A cable harness crosses a swinging hinge in a free loop. This part holds the loop's end on the moving side. Datum: hinge axis at mid-height, x along the moving link, z up.

- The harness is five loose cores in a bundle of 3.5 mm. The thickest core is 1.6 mm and may bend no tighter than ten times that.
- The loop ends at (20, 1, 21.6), level, heading 65 degrees from x toward +y. From there the harness must turn toward the link and be tied fast with a 2.5 mm cable tie.
- The part hangs under an arm 20 mm wide and 3 mm thick, underside at z = 26. The arm has a countersunk M3 hole at x = 29 and a 3.4 mm hole at x = 38.5.
- It swings through a window that is open down to z = 17.5.
- From x = 33 on, a 62 mm bore slides over it.
- The cores flex at every stroke, so nothing may chafe them. Thirty a year.

A curved tunnel with a foot and a tongue in one piece suits printing, so I sinter it from PA12 and have it vapour-smoothed for the cores. Tumbling would leave the tunnel rough inside, as its media hardly get into a curved bore of 4.4 mm.

The tunnel is 4.4 mm wide for the 3.5 mm bundle and follows an arc of 26 mm radius, well above the 16 mm that the cores need. It turns through 37 degrees, and its mouth flares to 5.2 mm, so the moving loop doesn't bend over an edge. With walls of 1.2 mm its underside is at z = 18.2, 0.7 mm above the window's edge.

Beyond the tunnel a tongue 3.5 mm wide runs on under the harness. The tie goes round both, in the open where it can be pulled tight, and a wider round end keeps it from slipping off.

The foot, 17 x 9 mm, takes a heat-set M3 insert. One screw would let the part turn, so a 3 mm peg enters the arm's second hole.

The model, in CadQuery:

```python
"""Harness guide. It hangs under the yoke's upper arm, and has a tongue for the harness's tie."""

import math

import cadquery as cq

THREAD = {3: (0.5, 3.4, 4), 4: (0.7, 4.5, 5.6)}
INSERT_L, INSERT_FLANGE = {3: 5, 4: 6}, {3: (5.5, 0.6), 4: (7.1, 0.8)}  # each insert's flange lies flush, and what is screwed down bears on it
LEAD_IN = 0.5
YOKE_SPAN = 52
HARNESS_D = 3.5
TIE_STRAP = (2.5, 1)
TUNNEL_D, TUNNEL_WALL, FLARE_L, FLARE = 4.4, 1.2, 2, 0.4
TUNNEL_OUT = TUNNEL_D / 2 + TUNNEL_WALL
GUIDE_AT, GUIDE_Z, GUIDE_HEADING, GUIDE_R = (20, 1), 21.6, 65, 26
GUIDE_TURNS = {"tunnel": 37, "tie": 46, "tongue": 55, "free": 61}  # degrees along its arc
GUIDE_SCREW_X = 29
GUIDE_PEG_X = 38.5
GUIDE_PEG = (3, 2.5)
GUIDE_FOOT = (17, 9)

heading = math.radians(GUIDE_HEADING)
mouth = cq.Plane(
    origin=(*GUIDE_AT, GUIDE_Z),
    xDir=(-math.sin(heading), math.cos(heading), 0),
    normal=(math.cos(heading), math.sin(heading), 0),
)


def guide_point(turn):
    """The place on the harness's way, so many degrees from the guide's mouth."""
    a = math.radians(turn)
    return mouth.toWorldCoords((GUIDE_R * (math.cos(a) - 1), 0, GUIDE_R * math.sin(a)))


def along_guide(section, to):
    """Takes a section at the mouth along the harness's way."""
    return section.revolve(GUIDE_TURNS[to], (-GUIDE_R, 0, 0), (-GUIDE_R, -1, 0))


arm = YOKE_SPAN / 2
under, foot = GUIDE_Z - TUNNEL_OUT, (GUIDE_SCREW_X - GUIDE_FOOT[1] / 2 + GUIDE_FOOT[0] / 2, 0)

section = cq.Sketch().rect(2 * TUNNEL_OUT, 2 * TUNNEL_OUT).vertices().fillet(1)
tunnel = along_guide(cq.Workplane(mouth).placeSketch(section), "tunnel")
tunnel = tunnel.union(cq.Workplane(mouth).placeSketch(section).extrude(-FLARE_L))

web_points = [guide_point(u * GUIDE_TURNS["tunnel"]).toTuple()[:2] for u in (0.8, 0.4, 0.1)]
web = (
    cq.Workplane("XY", origin=(0, 0, under))
    .polyline([*web_points, (GUIDE_SCREW_X, 0), foot])
    .close()
    .extrude(2 * TUNNEL_OUT)
)

foot_block = (
    cq.Workplane("XY", origin=(*foot, under))
    .box(*GUIDE_FOOT, arm - under, centered=(True, True, False))
    .edges("|Z")
    .fillet(2)
)

tongue_t = TUNNEL_OUT - HARNESS_D / 2
tongue = along_guide(
    cq.Workplane(mouth).center(0, -TUNNEL_OUT + tongue_t / 2).rect(HARNESS_D, tongue_t).center(0, TUNNEL_OUT - tongue_t / 2),
    "tongue",
)
tongue_end = guide_point(GUIDE_TURNS["tongue"])
tie_stop = (  # keeps the tie on
    cq.Workplane("XY", origin=(tongue_end.x, tongue_end.y, under))
    .circle(HARNESS_D / 2 + TIE_STRAP[1])
    .extrude(tongue_t)
)

bore = along_guide(cq.Workplane(mouth).circle(TUNNEL_D / 2), "tunnel")
flare = cq.Workplane(
    obj=cq.Solid.makeCone(TUNNEL_D / 2, TUNNEL_D / 2 + FLARE, FLARE_L, mouth.origin, mouth.zDir * -1)
)

peg = (
    cq.Workplane("XY", origin=(GUIDE_PEG_X, 0, arm))
    .circle(GUIDE_PEG[0] / 2)
    .extrude(GUIDE_PEG[1])
    .faces(">Z")
    .edges()
    .chamfer(LEAD_IN)
)

guide = (
    tunnel.union(web)
    .union(foot_block)
    .union(tongue)
    .union(tie_stop)
    .cut(bore)
    .cut(flare)
    .union(peg)
    .copyWorkplane(cq.Workplane("XY", origin=(0, 0, arm)))
    .pushPoints([(GUIDE_SCREW_X, 0)])
    .cboreHole(THREAD[3][2], *INSERT_FLANGE[3], INSERT_L[3] + 1)
)

result = guide
```
